Forearm, hand and a cup rest on this part, and it also steadies the chair's back. Measure x from the chair's middle and y rearward along the arm from the middle of the base.

It lies on a 38 mm wide strip at x = 290 to 328, y = -209 to 185, which is screwed to it from below and bridges 181 mm between two posts. A prop supports it at x = 328 to 359, near y = -130. At the rear, the upright of the back stands with its outer face at x = 252 and must be held at y = 253. That upright pulls rearward with about 380 N when the sitter leans back.

Someone rising presses down with 700 N. The sitter needs 440 mm between the arms, and the chair may be 850 mm wide. No fixings on top, no sharp edges. All weathers. 400 a year of this hand.

The front wants to be wide for a hand, the rear narrow enough to pass beside the back. So it is a paddle, about 114 mm across near the front, running into a 52 mm tail, and about 532 mm long. Its inner edge stays 248 mm from the chair's middle, which gives 496 between the arms.

I rout it from 25 mm HDPE and round both outlines by 3 mm. Pressed midway between the posts, 181 mm apart, it sees 700 × 181 / 4 = 32 Nm, about 3 MPa even without help from the strip.

Four pilots from below are 22 mm deep and leave 3 mm under the top.

The tail lies flat against the upright, and a 7 mm hole runs through it sideways, at half its thickness, for an M6 bolt. At 380 N the bolt bears about 1.2 MPa. There are 21 mm of board behind the hole centre, so it won't tear out.

The part in FreeCAD (millimetres):

```python
"""Right armrest."""

import math

import FreeCAD as App
import Part
from FreeCAD import Vector

THICK, THIN, EDGE_R = 38, 19, 3
BASE_X = 214  # inner face of the back's upright
RAIL_X = BASE_X + THICK  # outer face of the upright, where the tail lies
POST_X = RAIL_X + THICK  # inner face of the posts
ARM_T = 25
ARM_SCREW_Y = (-194, -60, 0, 60)
TAIL_X, TAIL_END, TAIL_BOLT_Y = 304, 274, 253
ARM_OUTLINE = [(RAIL_X, TAIL_END, 6), (RAIL_X, 200, 200), (275, 50, 600), (246, -185, 250), (254, -243, 16), (306, -269, 100),
               (360, -243, 16), (368, -20, 2000), (365, 150, 130), (TAIL_X, 220, 16), (TAIL_X, TAIL_END, 6)]  # x, y, corner radius
SLAT_SCREW = (4, 40)
PILOT = {4: 3, 5: 3.5}
PILOT_EXTRA = 1
TAIL_HOLE = 7
REAR_BOLT = (130, 24)
ARM_SCREWS = [(POST_X + THICK / 2, y) for y in ARM_SCREW_Y]  # the front one takes an offset driver

corners = [Vector(x, y, 0) for x, y, radius in ARM_OUTLINE]
arcs = []  # start, middle and end of each rounded corner
for i, corner in enumerate(corners):
    radius = ARM_OUTLINE[i][2]
    back = (corners[i - 1] - corner).normalize()
    ahead = (corners[(i + 1) % len(corners)] - corner).normalize()
    inward = (back + ahead).normalize()
    half = back.getAngle(ahead) / 2
    setback = radius / math.tan(half)
    arcs.append((
        corner + back * setback,
        corner + inward * (radius / math.sin(half) - radius),
        corner + ahead * setback,
    ))

edges = []
for i, (start, middle, end) in enumerate(arcs):
    edges.append(Part.Arc(start, middle, end).toShape())
    edges.append(Part.LineSegment(end, arcs[(i + 1) % len(arcs)][0]).toShape())
outline = Part.Face(Part.Wire(edges))

pilots = [
    Part.makeCylinder(PILOT[SLAT_SCREW[0]] / 2, SLAT_SCREW[1] + PILOT_EXTRA, Vector(x, y, -THIN))
    for x, y in ARM_SCREWS
]

bolt_hole = Part.makeCylinder(
    TAIL_HOLE / 2, REAR_BOLT[0], Vector(TAIL_X, TAIL_BOLT_Y, ARM_T / 2), Vector(-1, 0, 0)
)

arm = outline.extrude(Vector(0, 0, ARM_T))
rims = [e for e in arm.Edges if abs(e.Vertexes[0].Z - e.Vertexes[-1].Z) < 1e-6]
arm = arm.makeFillet(EDGE_R, rims)
for hole in pilots + [bolt_hole]:
    arm = arm.cut(hole)

result = arm
Part.show(result)
```
